This gear turns a model car's steering horn and the servo's angle sensor. Heights in mm from its underside.
- Sensor shaft, from below: Ø1.4, 4.3 long, flat 0.6 from the axis. No play in rotation allowed.
- Driving pinion: glass-filled nylon, 8 teeth, module 0.35, shift +0.4, tip Ø3.76, heights −0.4 to 3.7, 6.0 centres; ratio 3.125 : 1.
- Cover: chamber Ø10, ceiling at 5, bearing bore Ø5 from 5 to 6.
- Cover's stops: radius 3.1 outward, heights 3.8 to 5. Their faces lie 1.1 beyond the radial lines at ±95° from the flat's direction at the sensor's mid-track, which is straight away from the pinion.
- Horn: 21-tooth spline, Ø4.8, at least 3 long above 6; 2 mm tapping screw.
- 0.12 N m stalled at 4.8 V, 0.15 at 6 V.
- The cover goes on last, over the spline.
- 200,000 yearly.

Wheel, stop, bearing journal and horn spline share one axis and one torque, so they are a single PEEK moulding.

The 25-tooth wheel is 9.64 mm across and 3.6 mm thick. It is cored from below to a 1 mm web, with a 1.4 mm rim behind the teeth. Those teeth are the weak point: an estimated 49 MPa at 4.8 V stall and 61 at 6 V, before the root notch is counted. Plain acetal yields near 65, and the 6% left at 6 V is too little for the notch. So the gear is moulded in unfilled PEEK, which yields near 98 MPa: it bears the 61 even if the notch adds half, which makes 92. Acetal with 25% glass is stronger, near 130, but it breaks at about 3% stretch, and the socket's 0.04 mm press over 1.26 mm is already 3%; PEEK yields only near 5%. It needs a mould heated to about 180 °C and cut for its own shrinkage, and at some 100 euros a kilo the 0.38 g in each gear cost about 4 cents, before the runner. The first shots must show that the teeth bear repeated stalls at 6 V, that the socket doesn't split on the shaft and that the cover's bore doesn't wear.

The flat is only 0.1 mm deep, so any looseness would become degrees of error. The socket is 0.04 mm tight over it. A round mouth and a ramp lead the shaft in.

A lug 2.2 mm wide points the same way as the flat and meets the stops at 95°. A 5.8 mm collar takes thrust.

The journal is 4.9 mm, just larger than the 4.8 mm spline, so the cover's bore passes over. The 1.6 mm screw hole ends 0.8 mm above the socket.

The model, in CadQuery:

```python
"""Output gear, moulded in unfilled PEEK; the sizes are those after shrinkage. Origin: the middle of its underside."""

import cadquery as cq
from math import acos, cos, pi, radians, sin, sqrt, tan

HEIGHT = 23
GEAR_SEAM = 16
WALL = 1.0
INSIDE_R = 0.25
LEAD_IN = 0.3
BOSS_H = 4
BOSS_TOP = HEIGHT + BOSS_H
CEILING = BOSS_TOP - WALL
PRESSURE_ANGLE, TIP_CLEARANCE = 20, 0.2  # the clearance in modules


class Stage:
    def __init__(self, module, pinion, wheel, centres, face, shift, pinion_d, wheel_d, backlash, clearance=TIP_CLEARANCE):
        self.module, self.pinion, self.wheel = module, pinion, wheel
        self.centres, self.face, self.shift = centres, face, shift
        self.pinion_d, self.wheel_d = pinion_d, wheel_d
        self.backlash, self.clearance = backlash, clearance


STAGE_1 = Stage(0.2, 9, 47, 5.6, 0.8, 0.6, 2.4, 9.62, 0.06, clearance=0.35)  # with room for its two PA6 gears to swell in damp air
STAGE_2 = Stage(0.25, 10, 38, 6, 1.1, 0.65, 3.26, 9.72, 0.03)
STAGE_3 = Stage(0.3, 9, 30, STAGE_2.centres, 1.7, 0.7, 3.62, 9.58, 0.02)
STAGE_4 = Stage(0.35, 8, 25, STAGE_2.centres, 3.6, 0.4, 3.76, 9.64, 0.01)
WEB = 1.0
GATES, GATE_CIRCLE_D, GATE_WELL_D, GATE_WELL_DEPTH = 3, 6.7, 1.0, 0.15  # wells that keep the gate scars below a wheel's underside
END_PLAY, WHEEL_GAP = 0.2, 0.4
FLAT_PRESS = 0.04
FIRST_Z = GEAR_SEAM + END_PLAY
SECOND_Z = FIRST_Z + STAGE_1.face + WHEEL_GAP
THIRD_Z = SECOND_Z + STAGE_2.face + WHEEL_GAP
OUTPUT_Z = THIRD_Z + STAGE_3.face + WHEEL_GAP
SHAFT_H, SPLINE_D, SHAFT_CHAMFER = 3.5, 4.8, 0.4
SPLINE_TEETH, SPLINE_ROOT_D = 21, 4.4
SPLINE_FOOT, SPLINE_LAND = 0.8, 0.2  # shares of the pitch
HORN_HOLE_D = 1.6
HORN_HOLE_DEPTH = 4.4
JOURNAL_D, COLLAR_D, HUB_D, OUTPUT_RIM = 4.9, 5.8, 3.2, 1.4
LUG_W = 2.2
LUG_R = 4.8
POT_SHAFT_D = 1.4
POT_FLAT = 0.6
SOCKET_L, ROUND_L, RAMP_L = 4.3, 0.4, 0.5  # in the output gear: a round mouth, then a ramp onto the flat


def level(z):
    return cq.Workplane("XY", origin=(0, 0, z))


def lead_in(d, z, way, size=LEAD_IN):
    """The cone that chamfers a hole of diameter d at its mouth z; way is +1 if the hole runs up from there."""
    return cq.Solid.makeCone(d / 2 + size, d / 2, size, pnt=cq.Vector(0, 0, z), dir=cq.Vector(0, 0, way))


def involute(angle):
    return tan(angle) - angle


def base_radius(stage, teeth):
    return stage.module * teeth / 2 * cos(radians(PRESSURE_ANGLE))


def root_radius(stage, mate_d):
    return stage.centres - mate_d / 2 - stage.clearance * stage.module


def pinion_spread(stage):
    """Half the angle that a pinion's tooth covers on its base circle."""
    angle = radians(PRESSURE_ANGLE)
    return (pi / 2 + 2 * stage.shift * tan(angle)) / stage.pinion + involute(angle)


def wheel_spread(stage):
    """The same for the wheel: what the pinion's teeth and the backlash leave at the working centres."""
    teeth = stage.pinion + stage.wheel
    working = acos(base_radius(stage, teeth) / stage.centres)
    return (pi + teeth * (involute(working) - stage.backlash / (2 * stage.centres)) - stage.pinion * pinion_spread(stage)) / stage.wheel


def gear_outline(teeth, base_r, spread, tip_r, root_r):
    """Involute teeth; each root is one arc, tangent to both flanks. One tooth points along +X."""
    step = 2 * pi / teeth

    def roll(r):
        return acos(min(base_r / r, 1))

    def half(r):
        return spread - involute(roll(r))

    def bottom(r):
        """How deep the arc reaches that leaves the flanks at radius r."""
        gap = step / 2 - half(r)
        return r * (cos(gap) - sin(gap) * tan(pi / 4 - (gap + roll(r)) / 2))

    def at(r, a):
        return (r * cos(a), r * sin(a))

    foot_r, above = root_r, tip_r
    while above - foot_r > 1e-7:
        middle = (foot_r + above) / 2
        foot_r, above = (middle, above) if bottom(middle) < root_r else (foot_r, middle)
    flank = [foot_r + (tip_r - foot_r) * (k / 6) ** 1.5 for k in range(7)]
    outline = cq.Workplane("XY").moveTo(*at(foot_r, -half(foot_r)))
    for k in range(teeth):
        a = k * step
        outline = (
            outline
            .spline([at(r, a - half(r)) for r in flank[1:]], includeCurrent=True)
            .threePointArc(at(tip_r, a), at(tip_r, a + half(tip_r)))
            .spline([at(r, a + half(r)) for r in flank[-2::-1]], includeCurrent=True)
            .threePointArc(at(root_r, a + step / 2), at(foot_r, a + step - half(foot_r)))
        )
    return outline.close()


def wheel_outline(stage):
    return gear_outline(stage.wheel, base_radius(stage, stage.wheel), wheel_spread(stage), stage.wheel_d / 2, root_radius(stage, stage.pinion_d))


def gate_wells():
    """The dimples in a wheel's underside in which its gates tear off."""
    well = cq.Solid.makeCone(GATE_WELL_D / 2, GATE_WELL_D / 2 - GATE_WELL_DEPTH, GATE_WELL_DEPTH)
    return cq.Workplane("XY").polarArray(GATE_CIRCLE_D / 2, 0, 360, GATES).eachpoint(lambda loc: well.moved(loc))


def end_chamfer(r, z, size):
    """The ring that chamfers the top end, at z, of teeth that reach radius r."""
    return (
        cq.Workplane("XZ")
        .polyline([(r - 2 * size, z + size), (r + size, z - 2 * size), (r + size, z + size)])
        .close()
        .revolve(360, (0, 0, 0), (0, 1, 0))
    )


def web_recess(hub_r, rim_r, low, high):
    """The ring, with rounded corners, that is cored out between a wheel's hub and its rim."""
    return level(low).circle(rim_r).circle(hub_r).extrude(high - low).edges("%CIRCLE").fillet(INSIDE_R)


def keyed_end(flat, round_l):
    """The sensor shaft's end, or its socket: round for round_l, then a ramp onto a flat at that distance from the axis."""
    r = POT_SHAFT_D / 2
    beyond_flat = (
        cq.Workplane("XZ")
        .polyline([(2 * r - flat, round_l - RAMP_L), (2 * r - flat, SOCKET_L), (flat, SOCKET_L), (flat, round_l + RAMP_L)])
        .close()
        .extrude(POT_SHAFT_D, both=True)
    )
    return cq.Workplane("XY").circle(r).extrude(SOCKET_L).cut(beyond_flat)


def spline_corners():
    corners = ((-SPLINE_FOOT, SPLINE_ROOT_D), (-SPLINE_LAND, SPLINE_D), (SPLINE_LAND, SPLINE_D), (SPLINE_FOOT, SPLINE_ROOT_D))
    points = []
    for k in range(SPLINE_TEETH):
        for part, d in corners:
            a = 2 * pi * (k + part / 2) / SPLINE_TEETH
            points.append((d / 2 * cos(a), d / 2 * sin(a)))
    return points


face, collar = STAGE_4.face, CEILING - END_PLAY - OUTPUT_Z
journal, tip = BOSS_TOP - OUTPUT_Z, BOSS_TOP + SHAFT_H - OUTPUT_Z

# Wheel, cored from below
gear = (
    wheel_outline(STAGE_4)
    .extrude(face)
    .cut(web_recess(HUB_D / 2, root_radius(STAGE_4, STAGE_4.pinion_d) - OUTPUT_RIM, -WEB, face - WEB))
    .cut(gate_wells())
)

# Thrust collar, stop lug and journal
lug_x = sqrt(LUG_R**2 - (LUG_W / 2) ** 2)
lug = (
    level(face)
    .moveTo(0, -LUG_W / 2)
    .lineTo(lug_x, -LUG_W / 2)
    .threePointArc((LUG_R, 0), (lug_x, LUG_W / 2))
    .lineTo(0, LUG_W / 2)
    .close()
    .extrude(collar - face)
)
gear = (
    gear
    .union(level(face).circle(COLLAR_D / 2).extrude(collar - face).union(lug))
    .union(level(collar).circle(JOURNAL_D / 2).extrude(journal - collar))
)

# Spline and horn screw hole
gear = (
    gear
    .union(level(journal).polyline(spline_corners()).close().extrude(SHAFT_H))
    .cut(end_chamfer(SPLINE_D / 2, tip, SHAFT_CHAMFER))
    .cut(level(tip).circle(HORN_HOLE_D / 2).extrude(-HORN_HOLE_DEPTH))
    .cut(lead_in(HORN_HOLE_D, tip, -1))
)

# Socket of the sensor shaft: its flat faces the lug, and its ramp finds the shaft's flat as the teeth start to mesh; the cover keeps the gear on
gear = gear.cut(keyed_end(POT_FLAT - FLAT_PRESS, ROUND_L)).cut(lead_in(POT_SHAFT_D, 0, 1))

result = gear
```
